The outer end of a toy's mainspring must be tied to its motor frame. Measure in mm from halfway between the frame's plates, along the pillar.

- The plates' inner faces are at ±8.9; they are 0.6 thick, with holes of 2.1.
- The spring ends in a closed loop, 3.1 inside and 8 wide, lying between −8.7 and −0.7.
- When somebody forces the key with 0.5 N m, the loop pulls sideways with about 67 N.
- A thin sheet with a 3.1 hole surrounds the pillar between −0.5 and −0.2.
- The pillar is dropped into the first plate. The second plate is lowered on later, over several shafts at once, so the end has to find its hole easily.
- The legs swing past outside ±13.3.
- Make 20,000 a year for indoor use.

The 67 N acts 4.7 mm off the middle, so the nearer plate takes about 51 N and the other 16 N. The bending moment is at most 67 × 4.5 × 13.9/18.4 = 228 N mm. In a 3 mm pin that is 86 MPa, modest for C10C steel, and 3 mm also fills the spring's loop.

Both ends step down to 2 mm pivots. The shoulders are 17.6 mm apart, 0.2 mm less than the plates, so the pillar cannot fall out and does not hold the plates apart. The nearer plate sees 51/(2 × 0.6) = 42 MPa in its hole.

The pivots end at ±10.1 mm, 0.6 mm outside the plates and well short of the legs. Their ends are pointed, 0.4 mm a side over 0.5 mm, to find the second plate. The shape is a plain stepped pin, turned from 3 mm bar on an automatic lathe, then zinc plated. Forming the ends from 3 mm wire in one blow would not work: each loses 1 − (2/3)² = 56% of its section at a square shoulder, and an open die takes about 30%.

The part in OpenSCAD (millimetres):

```openscad
// Anchor pillar. Stands in both plates and takes the mainspring's pull.

$fn = 96;

side_play = 0.2;
frame_t = 0.6;
frame_x = 9.5;
anchor_d = 3;
anchor_pivot_d = 2;
inner_x = frame_x - frame_t;

// Half the section of a pin, from the diameter, start and end of each step; its ends are pointed by so much a side, over that length.
function stepped(steps, point) =
    let (
        corners = [for (s = steps) for (z = [s[1], s[2]]) [s[0] / 2, z]],
        last = len(corners) - 1,
        r0 = corners[0][0],
        z0 = corners[0][1],
        r1 = corners[last][0],
        z1 = corners[last][1],
        side = point[0],
        length = point[1]
    )
    concat(
        [[0, z0], [r0 - side, z0], [r0, z0 + length]],
        [for (i = [1 : last - 1]) corners[i]],
        [[r1, z1 - length], [r1 - side, z1], [0, z1]]
    );

shaft_x = inner_x - side_play / 2;
anchor_section = stepped(
    [
        [anchor_pivot_d, -frame_x - 0.6, -shaft_x],
        [anchor_d, -shaft_x, shaft_x],
        [anchor_pivot_d, shaft_x, frame_x + 0.6]
    ],
    point = [0.4, 0.5]
);

rotate_extrude()
    polygon(anchor_section);
```
